We need the floor between the lower and upper halves of an indoor robot's body. It carries the electronics, about 0.3 kg. Datum is the body's centre, with y toward the tail.

Welded sheet frames clamp it from above and below. Their M4 screws pass at (0, ±186.2), (±44.3, ±182.7), (±98, ±151.7), (±123.2, ±115.1) and (±142.2, ±44). The body panels' outer faces form a regular twelve-sided figure with 88 mm sides, stretched 88 mm lengthwise. The floor's edge shows between them and should lie flush.

On top go:
- a 120 x 80 board, M3 at 112 x 72 and two more 44 apart on its centre line
- a USB hub, two M3 90 apart
- a computer, M2.5 at 49 x 58
- an inertial sensor, two M2.5 20 apart, at (0, 0)

Up to five thin leads cross at the nose, at each side and at the right of the tail. We build 50 a year.

The floor is flat and lightly loaded, so it is laser-cut from 2 mm 5052 aluminium and powder-coated. Its outline follows the panels' outer faces, which brings the edge flush. Both edges of this rim get a 0.3 mm chamfer before coating: left square, they would be sharp to the hands that reach the rim, and powder thins on a sharp edge.

The 18 frame holes are 5 mm for M4, because the screws must also find their way through two welded frames. The boards stand on pressed-in standoffs, in fourteen 4.2 mm holes, so that nobody has to hold a nut from below.

The sensor sits at the turning centre, where a turn on the spot adds no sideways acceleration. The large board lies ahead of it, centred at y = -75. The computer and the hub lie side by side behind it, at y = 70.

Leads cross in four 20 mm holes for rubber grommets, at (0, -150), (±90, -10) and (-85, 95). Each is close to where its leads come up, and the grommet keeps them off the cut edge.

The model, in CadQuery:

```python
"""Middle plate."""

import math
import cadquery as cq

FACET = 88
FACET_ANGLE = 30
HALF_TAN = math.tan(math.radians(FACET_ANGLE / 2))
APOTHEM = FACET / 2 / HALF_TAN
STRETCH = FACET / 2
PLATE_T = 2
RIM_BREAK = 0.3  # chamfer on both edges of the rim, which hands reach; cut before coating
RING_CLEAR = {3: 4, 4: 5}  # where a screw meets a bent and welded ring
STANDOFF_D = {2.5: 4.2, 3: 4.2, 4: 7.1}
PANEL_T = 2
FRAME_APOTHEM = APOTHEM - PANEL_T
END_FACETS = [-60, -30, 0, 30, 60]
NARROW_FLANGE = 40
WIDE_FLANGE = 76
DEEP_INSET = 20  # inward from the frames' outer faces; a straight driver clears the upper frame's top flange
RIM_PAIR = 31
INTERFACE_HOLES = [(x, y) for x in (-56, 56) for y in (-36, 36)] + [(0, -22), (0, 22)]
INTERFACE_AT = (0, -75)
COMPUTER_AT, USB_HUB_AT, IMU_AT = (35, 70), (-40, 70), (0, 0)
USB_HUB_HOLES = [(0, -45), (0, 45)]
COMPUTER_HOLES = [(x, y) for x in (-24.5, 24.5) for y in (-39, 19)]  # Raspberry Pi, 49 x 58
IMU_HOLES = [(-10, 0), (10, 0)]
GROMMET_HOLE_D = 20
MIDDLE_GROMMETS = {"nose": (0, -150), "left": (90, -10), "right": (-90, -10), "tail": (-85, 95)}


def facet(angle):
    """The outer face of an end frame's facet: x along it, y up, z outward."""
    turn = cq.Location((0, 0, 0), (0, 0, 1), angle)
    return turn * cq.Location((0, -FRAME_APOTHEM, 0), (1, 0, 0), 90)


def flange_of(angle):
    """Width of a facet's flanges, and where their screws stand along it."""
    return (WIDE_FLANGE, [-RIM_PAIR, RIM_PAIR]) if abs(angle) == FACET_ANGLE else (NARROW_FLANGE, [0])


def spots(place, points):
    return [(place * cq.Location(point)).toTuple()[0][:2] for point in points]


def end_frame_holes(inset):
    return [spot for angle in END_FACETS for spot in spots(facet(angle), [(u, 0, -inset) for u in flange_of(angle)[1]])]


def ring_holes(inset, along_side):
    """The screws of a frame ring: nose, tail, left side, right side."""
    nose = [(x, y - STRETCH) for x, y in end_frame_holes(inset)]
    left = [(FRAME_APOTHEM - inset, y) for y in along_side]
    return nose + [(-x, -y) for x, y in nose] + left + [(-x, -y) for x, y in left]


def shifted(at, points):
    return [(at[0] + x, at[1] + y) for x, y in points]


def circle_of(diameter, count, first=0):
    turns = [math.radians(first + 360 * k / count) for k in range(count)]
    return [(diameter / 2 * math.cos(a), diameter / 2 * math.sin(a)) for a in turns]


MIDDLE_SCREWS = ring_holes(DEEP_INSET, [-STRETCH, STRETCH])
HIGH_STANDOFFS = shifted(INTERFACE_AT, INTERFACE_HOLES) + shifted(USB_HUB_AT, USB_HUB_HOLES)
SMALL_STANDOFFS = shifted(COMPUTER_AT, COMPUTER_HOLES) + shifted(IMU_AT, IMU_HOLES)


def plan_outline():
    corners = circle_of(FACET / math.sin(math.radians(FACET_ANGLE / 2)), 360 // FACET_ANGLE, FACET_ANGLE / 2)
    return [(x, y + math.copysign(STRETCH, y)) for x, y in corners]


plate = (
    cq.Workplane("XY")
    .polyline(plan_outline())
    .close()
    .extrude(PLATE_T)
    .faces("|Z")
    .edges()
    .chamfer(RIM_BREAK)
)
plate = (
    plate.faces(">Z")
    .workplane(origin=(0, 0, PLATE_T))
    .pushPoints(MIDDLE_SCREWS)
    .hole(RING_CLEAR[4])
    .pushPoints(HIGH_STANDOFFS + SMALL_STANDOFFS)
    .hole(STANDOFF_D[3])
    .pushPoints(list(MIDDLE_GROMMETS.values()))
    .hole(GROMMET_HOLE_D)
)

result = plate
```
